- Turns patch cords from a cassette's front toward the left exit of a cord trough.
- Cords come down on its right side and leave to the left below it; bend radius at least 15 mm. They must not slip off the front end.
- Datum: an M4 screw's axis, square to the trough's 2.5 mm back wall, which has a steel bar behind it. The wall also has a 4.4 mm hole 16 mm below the screw.
- Neighbours: identical fingers at 35.3 mm pitch, with room for cords to drop in between; cassette flanges 6.5 mm above the screw.
- Trough floor: 30.5 mm below the screw at the wall, 33.7 mm below it 88 mm forward. The trough ends 94 mm forward.
- Load: at most 5 N of cords.
- Flame class V-0; smooth where cords lie.
- 16,000 a year.

The cord needs a quarter turn, so the finger is a quarter of a tube: a 2.5 mm blade, 88 mm long. Its outer radius is 19.5 mm at the foot and 21 mm at the tip, where the draft has widened it. Both are above the 15 mm asked.

A lip at the tip reaches a radius of 26.5 mm and keeps cords on. It leaves 7 mm to the trough's floor, and about 8 mm to the next finger for cords to drop through.

It is moulded in V-0 PC-ABS. The lip stands on the outside only, so the mould opens along the blade without slides.

A blade on one screw is weakest at its root. The screw therefore has a boss 8 mm high, two ribs join it to the blade, and a tapering gusset runs 45 mm along the inside, away from the cords. A 4 mm peg in the wall's second hole stops the finger turning. At 2.3 mm long it doesn't reach the steel behind.

CAD program (FreeCAD, mm):

```python
"""Left finger. Cords come down on its right and leave to the left. The screw is at the origin, on the wall's front; z points forward, y up."""

from math import radians, tan
import FreeCAD as App
import Part
from FreeCAD import Vector

WALL, ROOT_R, DRAFT = 2.5, 1, 1
SLOPE = tan(radians(DRAFT))
M4_CLEAR = 4.5
PEG_D = 4
PEG_H = 2.3
FOOT, SEAT, BOSS_R = 3, 8, 5.5  # a finger's foot, and the boss under its screw
RIB_T, RIB_ANGLES = 2.2, (-15, -75)
FINGER_L, FINGER_R, FINGER_LIP, FINGER_OFF, FINGER_PEG = 88, 19.5, 26.5, 3, 16
GUSSET_R, GUSSET_L, GUSSET_T = 9, 45, (1.9, 1.1)
ORIGIN, X, Z = Vector(0, 0, 0), Vector(1, 0, 0), Vector(0, 0, 1)


def frustum(foot, top, high):
    """A tapered block on the x axis; foot and top are (from x, to x, width)."""
    wires = []
    for (x0, x1, wide), z in ((foot, 0), (top, high)):
        y = wide / 2
        wires.append(Part.makePolygon([
            Vector(x0, -y, z), Vector(x1, -y, z), Vector(x1, y, z), Vector(x0, y, z), Vector(x0, -y, z)]))
    return Part.makeLoft(wires, True)


def finger_sector():
    """The quarter that a left finger fills, opening toward its tip."""
    side = FINGER_LIP + 5
    grow = FINGER_L * tan(radians(DRAFT / 2))
    x0, x1 = -FINGER_OFF, side - FINGER_OFF
    # A wedge tapers along y, so it is stood up afterwards
    wedge = Part.makeWedge(x0, 0, 0, -grow, x0 - grow, x1, FINGER_L, side, side + grow, x1 + grow)
    return wedge.rotated(ORIGIN, X, 90)


centre, neck = Vector(-FINGER_OFF, 0, 0), FINGER_L - WALL
tip_r = FINGER_R + neck * SLOPE


def section_point(r, z):
    """A point of the section, drawn opposite the finger to keep the seam out of it."""
    return centre + Vector(-r, 0, z)


# Foot, blade and lip
section = Part.Face(Part.makePolygon([
    section_point(r, z)
    for r, z in [(0, 0), (FINGER_R, 0), (tip_r, neck), (FINGER_LIP, neck), (FINGER_LIP, FINGER_L),
                 (tip_r - WALL, FINGER_L), (FINGER_R - WALL, FOOT), (0, FOOT), (0, 0)]
]))
finger = section.revolve(centre, Z, 360)
corners = [section_point(FINGER_R - WALL, FOOT), section_point(tip_r, neck)]
roots = [
    e for e in finger.Edges
    if len(e.Vertexes) == 1 and any((e.Vertexes[0].Point - p).Length < 0.01 for p in corners)
]
finger = finger.makeFillet(ROOT_R, roots)
finger = finger.common(finger_sector()).Solids[0]
lip_edges = [
    e for f in finger.Faces if isinstance(f.Surface, Part.Cylinder)
    for e in f.Edges if not isinstance(e.Curve, Part.Circle)
]
finger = finger.makeFillet(1.5, lip_edges)

# Boss, two ribs from it to the blade, and the gusset
boss = (Part.makeCylinder(BOSS_R, FOOT), Part.makeCone(BOSS_R, BOSS_R - SEAT * SLOPE, SEAT))
for part in boss:
    finger = finger.fuse(part.rotated(ORIGIN, Z, -23))  # the seam goes under the first rib
rib = frustum((BOSS_R, FINGER_R - 1, RIB_T), (BOSS_R, FINGER_R - 1, RIB_T - 2 * SEAT * SLOPE), SEAT)
for angle in RIB_ANGLES:
    finger = finger.fuse(rib.rotated(ORIGIN, Z, angle).translated(centre))
gusset = frustum((GUSSET_R, FINGER_R - 1, GUSSET_T[0]), (FINGER_R - WALL + 0.3, FINGER_R - 0.5, GUSSET_T[1]), GUSSET_L)
finger = finger.fuse(gusset.rotated(ORIGIN, Z, -45).translated(centre))
finger = finger.cut(Part.makeCylinder(M4_CLEAR / 2, FINGER_L))
finger = finger.fuse(Part.makeCylinder(PEG_D / 2, PEG_H, Vector(0, -FINGER_PEG, -PEG_H)))

result = finger.removeSplitter()
Part.show(result)
```
